A conveyor's gearmotor hangs on a mount plate that is bolted to the side of the end plate. Your part fills the space between the two plates at their screws.

Take the drive shaft's axis as datum, with u toward the conveyor's other end and v upward.

- The plates' faces are 6 mm apart. A boss round the shaft, 12.5 mm in radius, already holds them at that distance there.
- Two M6 screws pass through at u 75 and 119, v 3. Each is tightened to 7 N m.
- The end plate has 13.5 mm countersinks at these screws, and a 0.8 mm deep name panel below v -8.
- The mount plate's top edge is at v 10 and turns down from u 123.

Motor, drive and cover weigh about 3 kg. The place is dry and indoors. Quantity: 2,000 a year.

The shaft's boss and this piece together seat the mount plate, so the thickness must equal the boss's 6 mm or the plate tilts. Flat 6061-T6 bar comes in that thickness. At 2,000 a year it is sawn to length and drilled in a jig, with no tooling beyond that.

One bar takes both screws, because separate washers would sit over the 13.5 mm countersinks with little to bear on. The bar is 61.5 x 20 mm and bears mostly between the screws and below them. Each M6 at 7 N m clamps with about 7 / (0.2 x 0.006) = 5.8 kN. Two of them on the roughly 830 mm² that touch give 14 MPa.

The bar's top edge is level with the mount plate's, and it ends at u 124.5, where that edge turns down. The holes are 6.6 mm, 3 mm above the bar's middle to meet the screws. It is tumbled and anodised.

The model, in build123d:

```python
"""Mount spacer."""

from math import hypot
from build123d import *

UP = (0, 0, 1)
CLEAR = {3: 3.4, 4: 4.5, 5: 5.5, 6: 6.6, 8: 9}
SLOT_Z = 3
PLATE_SCREWS = (75, 119)
MOUNT_SPACER_T = 6
MOUNT_SPACER_US = (PLATE_SCREWS[0] - 12, PLATE_SCREWS[1] + 5.5)
MOUNT_SPACER_W = 20


def aim(at, way, across=None):
    """A place whose z points along way."""
    return Plane(origin=at, z_dir=way, x_dir=across).location


def outline(points, radius=0.0):
    """A closed outline; radius rounds every corner, a point's third number only that corner."""
    clockwise = sum(a[0] * b[1] - a[1] * b[0] for a, b in zip(points, points[1:] + points[:1])) < 0
    with BuildSketch() as sketch:
        with BuildLine():
            Polyline([p[:2] for p in (points[::-1] if clockwise else points)], close=True)
        make_face()
        for r in sorted({p[2] if len(p) > 2 else radius for p in points} - {0}):
            spots = [p for p in points if (p[2] if len(p) > 2 else radius) == r]
            fillet([v for v in sketch.vertices() if any(hypot(v.X - p[0], v.Y - p[1]) < 0.001 for p in spots)], r)
    return sketch.sketch


def block(xs, ys, zs, mode=Mode.ADD):
    with Locations((sum(xs) / 2, sum(ys) / 2, sum(zs) / 2)):
        Box(*(abs(b - a) for a, b in (xs, ys, zs)), mode=mode)


def turned(profile, mode=Mode.ADD):
    """Revolves (radius, z) points about z."""
    revolve(Plane.XZ * outline(profile), Axis.Z, mode=mode)


def holes(places, way, d, depth, sink=0.0, pilot=None):
    """Holes from places along way, with a 90 degree countersink or a deeper pilot (d, depth) that ends in a drill's point."""
    profile = [(0, 0), (sink / 2, 0), (d / 2, (sink - d) / 2)] if sink else [(0, 0), (d / 2, 0)]
    profile += [(d / 2, depth)]
    profile += [(pilot[0] / 2, depth), (pilot[0] / 2, pilot[1]), (0, pilot[1] + 0.3 * pilot[0])] if pilot else [(0, depth)]
    with BuildPart(mode=Mode.PRIVATE) as tool:
        turned(profile)
    with Locations([aim(p, way) for p in places]):
        add(tool.part, mode=Mode.SUBTRACT)


with BuildPart() as piece:
    block(MOUNT_SPACER_US, (-MOUNT_SPACER_W / 2, MOUNT_SPACER_W / 2), (0, MOUNT_SPACER_T))
    holes([(u, SLOT_Z, 0) for u in PLATE_SCREWS], UP, CLEAR[6], MOUNT_SPACER_T)

result = piece.part
```
